A short distance piece is needed between a motor's rear bearing and its resolver, on the same shaft and clamped by the same nut. Datum: the bearing's rear face.

- Bearing: inner ring from 30 to 40.4 mm diameter. Its bore edge is rounded by 1.1 mm, so the flat starts at 32.2 mm.
- Resolver rotor: front face at 4 mm, from 17 to 28 mm diameter.
- Resolver stator, fixed: its winding head also begins at 4 mm depth, at radius 17.5, with its edge rounded by 1 mm. The turning piece must keep at least 1 mm from it.
- Shaft: 17 mm.
- It turns at up to 4,000 rpm under the nut's clamp.
- The yearly need is 6,000.

To reach the bearing's flat, the ring must be wider than 32.2 mm. At 36 mm it bears on a band about 1.6 mm wide. But a square 36 mm edge at the other face would pass the resolver's winding with only 0.1 mm to spare.

A 1.5 mm chamfer on that side opens the gap to 1.1 mm and costs nothing, since the resolver's rotor reaches only 28 mm across. The other outer edge is broken by just 0.3 mm, to keep the seat on the bearing. So the large chamfer has to face the resolver.

The ring is turned from free-cutting steel and faced to 4 mm. Its bore is 0.06 mm over the shaft's nominal 17 mm.

CAD program (build123d, mm):

```python
"""Resolver spacer, with z = 0 at the resolver's face and the bearing's face at z = 4.

REAR_BEARING_Z and RESOLVER_FRONT are heights in the motor, from its flange face; only their difference counts here.
"""

import math
from build123d import *

LEAD_IN = 0.5
REAR_BEARING_Z = -164  # its outer face
STUB_D = 17
SPACER_D = 36
SPACER_PLAY = 0.06
SPACER_EDGE = 0.3
SPACER_RELIEF = 1.5  # this chamfer of the resolver spacer faces the resolver, and keeps it off the stator's winding head
RESOLVER_FRONT = -168


def outline(corners, z=0):
    """A face at height z through corners (x, y) or (x, y, radius)."""
    points = [c[:2] for c in corners]
    clockwise = sum(a[0] * b[1] - a[1] * b[0] for a, b in zip(points, points[1:] + points[:1])) < 0
    with BuildSketch() as flat:
        Polygon(*(points[::-1] if clockwise else points), align=None)
        for radius in sorted({c[2] for c in corners if len(c) > 2}):
            spots = [c[:2] for c in corners if c[2:] == (radius,)]
            fillet([v for v in flat.vertices() if any(math.dist((v.X, v.Y), s) < 1e-4 for s in spots)], radius)
    return flat.sketch.face().moved(Pos(0, 0, z))


def section(corners):
    """Half a section through corners (r, z) or (r, z, radius), to revolve about z."""
    return Plane.XZ * outline(corners)


def resolver_spacer_corners():
    """Half its section, from the bore at the bearing round the outside to the bore at the resolver."""
    bore, r, length = (STUB_D + SPACER_PLAY) / 2, SPACER_D / 2, REAR_BEARING_Z - RESOLVER_FRONT
    return [(bore, length - LEAD_IN), (bore + LEAD_IN, length), (r - SPACER_EDGE, length), (r, length - SPACER_EDGE), (r, SPACER_RELIEF), (r - SPACER_RELIEF, 0), (bore + LEAD_IN, 0), (bore, LEAD_IN)]


with BuildPart() as spacer:
    revolve(section(resolver_spacer_corners()), Axis.Z)

result = spacer.part
```
